- Load plate of a sealed linear stage; a steel cover strip passes through it.
- Datum: centre of the underside; x across, y along, z up. It runs 2 mm above a body 180 wide.
- Payload: 981 N down or 490 N along y; load face z 21, six M8 at x ±68, y 0 and ±64.
- Saddle neck below, 72 × 88: M5 at (±16, ±36), (±29, 0); 5 mm dowels, 5 proud, at (±29, −17); grease ports at x −29, y −35, 17, 35, to be fed from M6 nipples in the −x flank.
- Strip: 106 wide; lies at z −2.5 outside, lifted to z 11 by bars 96 × 14 × 6 at y ±53, with M3 screws at x ±36.
- End pieces at y ±92: M8 at (±68, z 11), dowels (±77, z 6).
- Lid 122 wide, underside z 16.7, borne by the end pieces.
- Sensor flag: two M3, +x flank.
- 400 a year.

The strip splits the table: payload on both sides, neck in the middle. So two load bars are joined by a low bridge that the strip passes over. The bridge is 10 mm thick and the strip runs at 11.

Each bar takes 490 N at 32 mm from the neck's edge, 15.7 N m. Across 92 mm of bridge, less three 5 mm grease lanes, that gives 15 700 / (77 × 10² / 6) = 12 MPa.

It is milled from 6061 plate. At y ±46 the bridge steps down to 5 mm ledges for the lifting bars, and beyond y ±60 it is open so the strip can come up. The M5 heads sink below the bridge's top.

The lid's rebate is cut to z 16.5, so the lid stays 0.2 mm clear. Grease lanes are drilled from the flank at z 6 and turn down at x −29. Of the two saddle dowels, one gets a hole and the other a slot; being off centre, they allow one way round only.

CAD program (FreeCAD, mm):

```python
"""Table. Two bars that carry the load, joined by the bridge that the strip passes over."""

import FreeCAD as App
import Part
from FreeCAD import Vector

PITCH = {3: 0.5, 4: 0.7, 5: 0.8, 6: 1.0, 8: 1.25}
TAP_DRILL = {3: 2.5, 4: 3.3, 5: 4.2, 6: 5.0, 8: 6.8}
CLEAR = {3: 3.4, 4: 4.5, 5: 5.5, 6: 6.6, 8: 9.0}
COUNTERBORE = {3: 6.0, 5: 10.0, 8: 14.0}
LEAD_IN = 0.5
EDGE_BREAK = 0.3  # on cut edges that a hand meets
DOWEL_D = 5
DOWEL_HOLE = 9
DOWEL_SOCKET = 6
DOWEL_DRILL = 4.8
DOWEL_SLOT = 6  # of two dowels far apart, one stands in a slot, H7 wide, that points at the other
TABLE_L = 244
BODY_H = 93
STRIP_Z = BODY_H - 0.5  # the strip lies in a recess, with its edges below the shoulders
TABLE_W, TABLE_T, TABLE_Z, END_CAP_L = 166, 21, 95, 30
LID_W = 122
LID_T = 4
LID_PLAY = 0.4
END_CAP_H = TABLE_T - 0.3  # the load rests on the table's bars, clear of the caps and the lid
LID_Z = END_CAP_H - LID_T
LID_REBATE = TABLE_T - LID_Z + 0.2  # the lid lies on the caps alone
LOAD_GRID, LOAD_THREAD = (136, 64), 13
FLAG_ZS, FLAG_THREAD = (4.5, 17.5), 6
CAP_SCREW = (68, 11)
CAP_SCREW_THREAD = 15.5
CAP_DOWEL = (77, 6)
MIDDLE_L = TABLE_L - 2 * END_CAP_L
CHANNEL_W = 110
BRIDGE_T = 10
POCKET_R = 6.5
TABLE_SCREW_SINK = 5.5
TABLE_SCREWS = [(side * x, y) for side in (1, -1) for x, y in ((16, -36), (29, 0), (16, 36))]
TABLE_DOWELS = [(side * 29, -17) for side in (1, -1)]  # off centre, so the table goes on one way only
GALLERY_Y = 35
NUT_FEED_Y = 17
NIPPLE_Z = 6
FITTING_THREAD = 6
FEED_X = -29
FEED_D = 2.5
FEED_YS = (-GALLERY_Y, NUT_FEED_Y, GALLERY_Y)
LANE_L = TABLE_W / 2 + FEED_X + FEED_D / 2
STRIP_RISE = 13.5
GUIDE_W = 14
GUIDE_T = 6
GUIDE_SCREW_X = 36
LIFTER_Y = 53
LEDGE_Z = STRIP_Z + STRIP_RISE - GUIDE_T - TABLE_Z
UP = Vector(0, 0, 1)
DOWN = Vector(0, 0, -1)
LEFT = Vector(-1, 0, 0)
RIGHT = Vector(1, 0, 0)
AHEAD = Vector(0, 1, 0)
BACK = Vector(0, -1, 0)


def both_sides(x, z):
    return [(x, z), (-x, z)]


def drill_depth(size, thread):
    return thread + 3 * PITCH[size]


def blind(d, depth, at, into):
    return Part.makeCylinder(d / 2, depth, at, into)


def tapped(size, thread, at, into):
    """A blind thread, with the drilled hole below it."""
    drilled = blind(TAP_DRILL[size], drill_depth(size, thread), at, into)
    return drilled.fuse(blind(size, thread, at, into))


def seat(d, depth, at, into):
    """A bore with a lead-in chamfer."""
    lead_in = Part.makeCone(d / 2 + LEAD_IN, d / 2, LEAD_IN, at, into)
    return blind(d, depth, at, into).fuse(lead_in)


def dowel_hole(at, into, depth=DOWEL_HOLE):
    return blind(DOWEL_DRILL, depth + 2, at, into).fuse(seat(DOWEL_D, depth, at, into))


def slot_outline(at):
    r = DOWEL_D / 2
    s = DOWEL_SLOT / 2 - r
    a, b = at + Vector(-s, -r, 0), at + Vector(s, -r, 0)
    c, d = at + Vector(s, r, 0), at + Vector(-s, r, 0)
    return Part.Wire([
        Part.LineSegment(a, b).toShape(),
        Part.Arc(b, at + Vector(s + r, 0, 0), c).toShape(),
        Part.LineSegment(c, d).toShape(),
        Part.Arc(d, at + Vector(-s - r, 0, 0), a).toShape(),
    ])


def dowel_slot(part, at):
    """A socket with a lead-in, which leaves its dowel free along x."""
    part = part.cut(Part.Face(slot_outline(at)).extrude(UP * DOWEL_SOCKET))
    rim = [e for e in part.Edges
           if abs(e.CenterOfMass.z) < 1e-4 and (e.CenterOfMass - at).Length < DOWEL_SLOT / 2 + 0.1]
    return part.makeChamfer(LEAD_IN, rim)


table = Part.makeBox(TABLE_W, MIDDLE_L, TABLE_T, Vector(-TABLE_W / 2, -MIDDLE_L / 2, 0))
rebate_w = LID_W + LID_PLAY
table = table.cut(Part.makeBox(rebate_w, MIDDLE_L, LID_REBATE,
                               Vector(-rebate_w / 2, -MIDDLE_L / 2, TABLE_T - LID_REBATE)))
rims = [e for e in table.Edges
        if abs(e.CenterOfMass.z) < 1e-4 or abs(e.CenterOfMass.z - TABLE_T) < 1e-4]
table = table.makeChamfer(EDGE_BREAK, rims)
table = table.cut(Part.makeBox(CHANNEL_W, MIDDLE_L, TABLE_T - BRIDGE_T,
                               Vector(-CHANNEL_W / 2, -MIDDLE_L / 2, BRIDGE_T)))

# A ledge for each lifting guide, and beyond it an opening for the strip
for start, floor in ((LIFTER_Y - GUIDE_W / 2, LEDGE_Z), (LIFTER_Y + GUIDE_W / 2, 0)):
    pocket = Part.makeBox(CHANNEL_W, MIDDLE_L / 2, TABLE_T, Vector(-CHANNEL_W / 2, start, floor))
    pocket = pocket.makeFillet(POCKET_R, [e for e in pocket.Edges if e.BoundBox.ZLength > 1])
    table = table.cut(pocket)
    table = table.cut(pocket.rotated(Vector(0, 0, 0), UP, 180))
table = table.removeSplitter()

for x in (-LOAD_GRID[0] / 2, LOAD_GRID[0] / 2):
    for y in (-LOAD_GRID[1], 0, LOAD_GRID[1]):
        table = table.cut(tapped(8, LOAD_THREAD, Vector(x, y, TABLE_T), DOWN))
for x in (-GUIDE_SCREW_X, GUIDE_SCREW_X):
    for y in (-LIFTER_Y, LIFTER_Y):
        table = table.cut(blind(3, LEDGE_Z, Vector(x, y, LEDGE_Z), DOWN))
for x, y in TABLE_SCREWS:
    at = Vector(x, y, BRIDGE_T)
    table = table.cut(blind(COUNTERBORE[5], TABLE_SCREW_SINK, at, DOWN))
    table = table.cut(blind(CLEAR[5], BRIDGE_T, at, DOWN))

# One dowel locates the table on the saddle; the other, in a slot, only squares it
hole, slot = (Vector(x, y, 0) for x, y in TABLE_DOWELS)
table = table.cut(dowel_hole(hole, UP, DOWEL_SOCKET))
table = dowel_slot(table, slot)

for end, into in ((-MIDDLE_L / 2, AHEAD), (MIDDLE_L / 2, BACK)):
    for x, z in both_sides(*CAP_SCREW):
        table = table.cut(tapped(8, CAP_SCREW_THREAD, Vector(x, end, z), into))
    for x, z in both_sides(*CAP_DOWEL):
        table = table.cut(seat(DOWEL_D, DOWEL_HOLE, Vector(x, end, z), into))

# A lane from each grease nipple to the saddle's neck
for y in FEED_YS:
    at = Vector(-TABLE_W / 2, y, NIPPLE_Z)
    table = table.cut(blind(TAP_DRILL[6], LANE_L, at, RIGHT))
    table = table.cut(blind(6, FITTING_THREAD + 1, at, RIGHT))
    table = table.cut(Part.makeCone(TAP_DRILL[6] / 2, 0, 0.3 * TAP_DRILL[6], at + RIGHT * LANE_L, RIGHT))
    table = table.cut(blind(FEED_D, NIPPLE_Z, Vector(FEED_X, y, 0), UP))

# Threads for a sensor flag
for z in FLAG_ZS:
    table = table.cut(tapped(3, FLAG_THREAD, Vector(TABLE_W / 2, 0, z), LEFT))

result = table
Part.show(result)
```
